Two angular contact bearings hold a ball screw endways in a housing 70 mm square, and a cap has to clamp their outer rings. These are 28 mm across and stand 0.2 mm proud of the housing, so that clamping closes the ground gap between them and sets the preload; the inner rings, 17.1 mm across, turn with the 16 mm screw that passes through. The housing has M4 threads on a 42 mm circle at its diagonals, the screw pushes with up to 1.1 kN, and 120 caps are used a year.

The cap may press on the outer rings only. Its bore is 24 mm, which leaves a land 2 mm wide on the 28 mm rings and stays 3.4 mm clear of the turning inner rings all round.

It is a plain disc, 54 mm across and 6 mm thick, turned from C45 bar and blackened. Turning gives a flat face square to the bore, and that face sets how evenly the rings are pressed. The underside has no step: the rings' 0.2 mm of height makes sure that the cap meets them before the housing.

Four 4.5 mm holes on the 42 mm circle are drilled in a jig. The 7 mm screw heads stay 2.5 mm inside the rim. Four M4 screws at about 3 kN each clamp with far more than the 1.1 kN from the ball screw. The outer edge has a 0.5 mm chamfer.

The part in build123d (millimetres):

```python
"""Bearing cap. Clamps the fixed bearings' outer rings"""

from build123d import *

def circle(diameter, angles, z=0):
    return [Rot(0, 0, angle) * Pos(diameter / 2, 0, z) for angle in angles]


STANDING, HANGING = (Align.CENTER, Align.CENTER, Align.MIN), (Align.CENTER, Align.CENTER, Align.MAX)
DIAGONALS = [45, 135, 225, 315]
CLEARANCE = {3: 3.4, 4: 4.5, 5: 5.5, 6: 6.6, 8: 9, 12: 13.5, 24: 26}
LEAD_IN = 0.5
BEARING_CAP_D, BEARING_CAP_T, BEARING_CAP_BORE, BEARING_CAP_SCREWS = 54, 6, 24, circle(42, DIAGONALS, 6)


def holes(places, diameter, depth):
    with Locations(*places):
        Cylinder(diameter / 2, depth, align=HANGING, mode=Mode.SUBTRACT)


with BuildPart() as cap:
    Cylinder(BEARING_CAP_D / 2, BEARING_CAP_T, align=STANDING)
    chamfer(cap.edges().sort_by(Axis.Z)[-1], LEAD_IN)
    holes([Pos(0, 0, BEARING_CAP_T)], BEARING_CAP_BORE, BEARING_CAP_T)
    holes(BEARING_CAP_SCREWS, CLEARANCE[4], BEARING_CAP_T)

result = cap.part
```
